On stairs a helper steadies or lifts a loaded hand truck by a fixed hand hold on the back of each upright.

- Each upright's flat back face has two 6.6 mm holes on its centre line, 160 mm apart, one above the other.
- M6 screws come through from inside the upright. They stand 9 mm out of the face at the lower hole and 10 mm at the upper.
- A gloved hand must fit behind the hold: at least 25 mm deep and 120 mm long.
- Load: 500 N at the middle, in any direction a hand can pull.
- No sharp edges, and nothing for the screws on the hand's side.
- Rain, and knocks against walls.

Quantity: 600 a year.

A U of 14 mm round bar gives a hand hold without joints. Its legs are 160 mm apart to meet the holes, and its centre line stands 35 mm out. That leaves 28 mm behind the bar and 146 mm between the legs.

Taken as a simple beam, 500 N at mid-span gives 20 N m. The bar's section modulus is 269 mm³, so the stress is 74 MPa. Soft 6061 yields near 55 MPa. The bar is therefore bent soft, at a centre-line radius of 21 mm, and then solution-treated and aged to T6, where it holds about 276 MPa.

The bend leaves 14 mm of straight leg, enough for an M6 thread 12 mm deep in each end. That takes both screws from inside the upright and leaves the outside plain. Black powder coating covers the bar against weather, with the threads masked.

The model, in CadQuery:

```python
"""Side grip."""

import cadquery as cq

SIDES = (-1, 1)
GRIP_D = 14
GRIP_SPAN = 160
GRIP_OUT = 35
GRIP_R = 21

TAP = 6
TAP_DEPTH = 12
PITCH = 1  # ISO 261 pitch


def tapped(size, depth, pitch):
    """A tapped hole along +X, drilled three pitches deeper than its thread."""
    mouth = size / 2
    r = (size - pitch) / 2
    deep = depth + 3 * pitch
    return (
        cq.Workplane("XY")
        .polyline([(-1, 0), (-1, mouth), (depth, mouth), (depth, r), (deep, r), (deep + 0.6 * r, 0)])
        .close()
        .revolve(360, (0, 0, 0), (1, 0, 0))
    )


path = (
    cq.Workplane("XY")
    .moveTo(0, -GRIP_SPAN / 2)
    .lineTo(GRIP_OUT - GRIP_R, -GRIP_SPAN / 2)
    .tangentArcPoint((GRIP_OUT, -GRIP_SPAN / 2 + GRIP_R), relative=False)
    .lineTo(GRIP_OUT, GRIP_SPAN / 2 - GRIP_R)
    .tangentArcPoint((GRIP_OUT - GRIP_R, GRIP_SPAN / 2), relative=False)
    .lineTo(0, GRIP_SPAN / 2)
)

result = cq.Workplane("YZ", origin=(0, -GRIP_SPAN / 2, 0)).circle(GRIP_D / 2).sweep(path)

for k in SIDES:
    result = result.cut(tapped(TAP, TAP_DEPTH, PITCH).translate((0, k * GRIP_SPAN / 2, 0)))
```
